An acetal arm in a switch pusher slides 12 mm along y, and this part guides it, covers a pinion and bears the outer end of a gear. From the middle of the box's face, x outward and z up, it sits on a plate at x 10.6 with 1.35 mm screw pilots at (y, z) (3.1, −11.2) and (13.5, 11.3), a 1.6 mm hole at (3.4, −7.6) and a 1.1 × 3.1 mm slot at (22.75, −10). The arm has running faces at x 13.3 and 14.8, guide steps at z −6.3, a rack at x 12.5 to 14.8 down to z −8.4, and a tongue at z 4 to 8; its front edge starts at y 1.6, and its foot, which begins 15.9 mm behind that edge, has a radius of 6.65 about x 12.65, z 0 and is flat below at z −5.2. The pinion, tip radius 5.04, turns at (11, −8.63) up to x 12.2, and the gear's 1.85 mm journal at (18.23, −10.98) spans x 14.8 to 15.8; its teeth, tip radius 3.78, lie at x 10.7 to 14.8. The tool takes 13 N at z 0, the rack's line is z −7.8, and the space runs from y 1.3 to 24.5, or to 23.3 above z 0, and ends at the box's inside, x 15.8 at the front and 16.0 at y 24.5. We need 200,000 a year for dry rooms.

Draft along the stroke would make the arm loose at one end, so the part is drawn along x and its running faces stay parallel to the travel. It is injection moulded in PA6, which runs well against acetal with a dry film.

Each running face has 0.1 mm of play. The push lies 7.8 mm from the rack's line and tries to cock the arm; with 10.4 mm engaged at full stroke, 13 N gives a pair of 13 × 7.8 / 10.4 = 9.8 N. A lower lip and a rail, one on each side of the narrow step, take that pair up to the lead-in at y 24.2. The upper lip only holds the tongue against roll.

The floor is 0.8 mm thick and passes 0.2 mm over the pinion. The lower lip bridges both gears between two legs and holds the journal in a 2 mm bore, which runs through the lip's 0.96 mm. A peg and a tongue locate the part in the plate, so the two screws only clamp.

The model, in CadQuery:

```python
"""Slideway. It is drawn along x: no lip lies over the floor, and a slide forms the tunnel."""

import math
import cadquery as cq

SIZE = 34.5  # width and height at half depth, and the depth
WALL = 1.3
ROOM_CORNER = 4.0
DRAFT = 0.5  # degrees, on the deep walls of the mouldings
LEAN = math.tan(math.radians(DRAFT))
SEAM = 0.1  # between pieces that stand still
PLAY = 0.2  # between mouldings that slide
LEAD_IN = 0.3
STEP_Y = 24.5  # depth of the arm's side
PLATE = 1.2
BULKHEAD_X = (9.4, 10.6)  # carries the motor and the gears
POCKET_Y = 17.3  # floor of the pocket for the arm's foot
ARM_X = 17.5
ARM_LIP = (3.0, -3.4)  # depth under the outer face and top of the lip at the plate's lower edge
RUNNER = (2.7, 4.2)  # depth of the faces that slide on the slideway's lips and on its floor
RUNNER_Z = -6.3  # a step on each side of the lower runner: this narrow guide beside the rack takes all the cocking
TONGUE_Z = (4.0, 8.0)  # the upper runner only keeps the arm from rolling
RACK_WIDTH = 2.3
GUIDE_PLAY = 0.1
GUIDE_WALL = 0.8
GUIDE_FLOOR = ARM_X - RUNNER[1] - GUIDE_PLAY
GUIDE_LIP = ARM_X - RUNNER[0] + GUIDE_PLAY
GUIDE_STRIP = (ARM_X - ARM_LIP[0] - PLAY, (-5.0, -3.5))  # top and sides of the rib that stiffens the floor over the pinion
UPPER_LIP = (8.2, 6.6)  # its front end and its lower edge
UPPER_WALL = TONGUE_Z[1] + 0.3
BRIDGE_Y = (5.7, 22.25)  # the lower lip spans both gears, between two legs
BRIDGE_Z = -13.0
TUNNEL_Z = -8.7  # floor of the rack's way through the legs
JOURNAL_BORE = 2.0
EAR = (4.2, 1.2)  # width and thickness
EARS = [(3.1, -11.2), (13.5, 11.3)]  # y and z of its two screws
DOWEL = (1.5, 1.1)  # diameter and length
DOWEL_AT = (3.4, -7.6)
TENON = (1.0, 3.0)  # under the rear leg: it takes the loads of the rail and of the gear into the bulkhead
TENON_AT = (BRIDGE_Y[1] + TENON[0] / 2, -10.0)
MODULE = 0.6
RACK_LINE = -7.8  # z of the rack's pitch line
GEAR_TEETH = 10
GEAR_SHIFT = 0.3
GEAR_R = GEAR_TEETH * MODULE / 2
AXLE_EDGE = 0.15
CENTRES = 7.6
MESH_ANGLE = 18
MOTOR_Y = 11.0
GEAR_AT = (MOTOR_Y + CENTRES * math.cos(math.radians(MESH_ANGLE)), RACK_LINE - GEAR_R - GEAR_SHIFT * MODULE)
SCREW_HOLE = 1.8


def half(y):
    """Half the shell's width at depth y."""
    return SIZE / 2 + (y - SIZE / 2) * LEAN


def block(x, y, z):
    """A box from one x, y and z to another."""
    return cq.Workplane().box(x[1] - x[0], y[1] - y[0], z[1] - z[0], centered=False).translate((x[0], y[0], z[0]))


def about(middle, width):
    return middle - width / 2, middle + width / 2


def drafted_square(inset, corner, front, back):
    """The shell's outside, or a surface that far inside it, from one depth to another."""

    def section(y):
        width = 2 * (half(y) - inset)
        return cq.Sketch().rect(width, width).vertices().fillet(corner + half(y) - SIZE / 2).reset()

    return (
        cq.Workplane("XZ", origin=(0, front, 0))
        .placeSketch(section(front), section(back).moved(cq.Location((0, 0, front - back))))
        .loft(ruled=True)
    )


def tunnel():
    """The way of the lower runner and the rack through the slideway's rear leg, with a lead-in at its mouth."""
    inner, outer, under = ARM_X - RUNNER[0] - RACK_WIDTH - PLAY, ARM_X, RUNNER_Z - GUIDE_PLAY
    over = RUNNER_Z + GUIDE_PLAY
    corners = [(inner, TUNNEL_Z, -1, -1), (GUIDE_LIP, TUNNEL_Z, 1, -1), (GUIDE_LIP, under, 1, -1), (outer, under, 1, -1),
               (outer, 0, 1, 1), (GUIDE_FLOOR, 0, -1, 1), (GUIDE_FLOOR, over, -1, 1), (inner, over, -1, 1)]
    stations = ((BRIDGE_Y[1] - PLAY, 0), (STEP_Y - LEAD_IN, 0), (STEP_Y, LEAD_IN))
    wires = [
        cq.Wire.makePolygon([cq.Vector(x + out * flare, y, z + up * flare) for x, z, out, up in corners], close=True)
        for y, flare in stations
    ]
    return cq.Workplane(obj=cq.Solid.makeLoft(wires, True))


seat, front, skin = BULKHEAD_X[1], WALL + SEAM, GUIDE_FLOOR - GUIDE_WALL
rail, lip_top = RUNNER_Z + GUIDE_PLAY, RUNNER_Z - GUIDE_PLAY
top, lean = UPPER_WALL + GUIDE_WALL, (ARM_X - seat) * LEAN

wall = [(seat, UPPER_WALL), (seat, top), (ARM_X, top - lean), (ARM_X, UPPER_LIP[1]), (GUIDE_LIP, UPPER_LIP[1]), (GUIDE_LIP, UPPER_WALL - (GUIDE_LIP - seat) * LEAN)]
upper_wall = (
    cq.Workplane("XZ", origin=(0, UPPER_LIP[0], 0))
    .polyline(wall).close()
    .extrude(-(STEP_Y - PLATE - SEAM - UPPER_LIP[0]))
)

leg = [(seat, BRIDGE_Y[0] - GUIDE_WALL), (ARM_X, BRIDGE_Y[0] - GUIDE_WALL + lean), (ARM_X, BRIDGE_Y[0] + lean), (seat, BRIDGE_Y[0])]
front_leg = cq.Workplane("XY", origin=(0, 0, BRIDGE_Z)).polyline(leg).close().extrude(TUNNEL_Z - BRIDGE_Z)

leg_y, leg_z = (BRIDGE_Y[1] - SEAM / 2, STEP_Y), (BRIDGE_Z, rail + SEAM)
rear_leg = (
    cq.Workplane("ZY", origin=(GUIDE_LIP, sum(leg_y) / 2, sum(leg_z) / 2))
    .rect(leg_z[1] - leg_z[0], leg_y[1] - leg_y[0])
    .extrude(GUIDE_LIP - seat, taper=DRAFT)
)

pegs = (
    cq.Workplane("YZ", origin=(seat, 0, 0))
    .pushPoints([DOWEL_AT]).circle(DOWEL[0] / 2)
    .pushPoints([TENON_AT]).rect(*TENON)
    .extrude(-DOWEL[1])
)

slideway = (
    block((skin, GUIDE_FLOOR), (front, POCKET_Y), (rail, UPPER_LIP[1] - PLAY))  # floor
    .union(block((skin, GUIDE_FLOOR), (front, UPPER_LIP[0] - PLAY), (rail, top)))
    .union(block((skin, GUIDE_STRIP[0]), (front, POCKET_Y), GUIDE_STRIP[1]))
    .union(block((seat, GUIDE_FLOOR), (front, front + GUIDE_WALL), (rail, top)))  # skirts under it
    .union(block((seat, GUIDE_FLOOR), (POCKET_Y - GUIDE_WALL, POCKET_Y), (rail, UPPER_LIP[1] - PLAY)))
    .union(block((seat, GUIDE_FLOOR), (front, UPPER_LIP[0]), (UPPER_WALL, top)))
    .union(block((seat, GUIDE_FLOOR), (front, BRIDGE_Y[0]), (rail, rail + GUIDE_WALL)))
    .union(block((seat, GUIDE_FLOOR), (POCKET_Y, STEP_Y), (rail, rail + GUIDE_WALL)))  # rail under the foot
    .union(upper_wall)  # upper wall and lip
    .union(block((seat, seat + EAR[1]), about(EARS[1][0], EAR[0]), (UPPER_WALL, EARS[1][1] + EAR[0] / 2)))
    .union(block((seat, seat + EAR[1]), (front, BRIDGE_Y[0]), (BRIDGE_Z, rail)))
    .union(front_leg)
    .union(block((GUIDE_LIP, ARM_X), (BRIDGE_Y[0], STEP_Y), (BRIDGE_Z, lip_top)))  # lower lip
    .union(rear_leg)
    .cut(tunnel())
    .intersect(drafted_square(WALL + SEAM, ROOM_CORNER - SEAM, WALL, SIZE))
    .union(pegs)
    .edges("<X").chamfer(LEAD_IN)
    .copyWorkplane(cq.Workplane("YZ", origin=(seat + EAR[1], 0, 0)))
    .pushPoints(EARS).hole(SCREW_HOLE, EAR[1])
    .copyWorkplane(cq.Workplane("ZY", origin=(GUIDE_LIP, *GEAR_AT)))  # outer bearing of the output gear
    .pushPoints([(0, 0)]).cskHole(JOURNAL_BORE, JOURNAL_BORE + 2 * AXLE_EDGE, 90, 2 * GUIDE_WALL)
)

result = slideway
```
